Behind this cover sit the drives and mains wiring of a wafer grinder. It shuts their service hatch, lets cooling air through and comes off with a hex key.

The hatch is 620 x 200 mm in a flat upright sheet. From its centre, M4 nuts in that sheet lie at -321, 0 and +321 mm across, 111 mm above and below. The cabinet's rounded top edge begins 127 mm above the centre, so the cover must end below that. Toothed washers under the two middle screws earth it.

The bay gives off about 120 W. A fan elsewhere in the bay moves up to 38 m³/h, and this air passes through the cover. Fingers must not get in. The cover carries only its own weight, in clean air at 10 to 28 °C. Forty are needed a year.

A flat plate is enough, because the cover bears no load and is held along both long edges. It is 2 mm DC01, laser-cut to 664 x 244 mm, deburred and powder-coated. That laps the hatch by 22 mm all round, puts the screws in the middle of the lap and stays 5 mm below the cabinet's rounded edge.

The air passes through 30 slots of 60 x 4 mm, in five rows of six. Together they open about 7100 mm², so 38 m³/h flows at 0.0106 / 0.0071 = 1.5 m/s, which hardly holds the fan back. At 4 mm wide they keep fingers out. Bars of 20 mm between slots and 10 mm between rows keep the plate firm, and all the slots lie within the hatch.

Six 4.5 mm holes give the M4 screws 0.25 mm all round.

CAD program (CadQuery, mm):

```python
"""Upper rear cover."""

import cadquery as cq

SIDES = (-1, 1)
CLEAR = {3: 3.4, 4: 4.5, 5: 5.5, 6: 6.6, 8: 9, 12: 13.5}  # clearance holes
SKIN = 2
UPPER_HATCH = (30, 1548, 620, 200)
COVER_LAP = 22


def cover_screws(hatch):
    return [(i * (hatch[2] + COVER_LAP) / 2, j * (hatch[3] + COVER_LAP) / 2) for i in (-1, 0, 1) for j in SIDES]


hatch = UPPER_HATCH

cover = (
    cq.Workplane("XY")
    .rect(hatch[2] + 2 * COVER_LAP, hatch[3] + 2 * COVER_LAP)
    .extrude(SKIN)
    .edges("|Z")
    .fillet(6)
    .faces(">Z")
    .workplane(origin=(0, 0, 0))
    .rarray(80, 14, hatch[2] // 100, 5)
    .slot2D(60, 4)
    .cutThruAll()
    .pushPoints(cover_screws(hatch))
    .hole(CLEAR[4])
)

result = cover
```
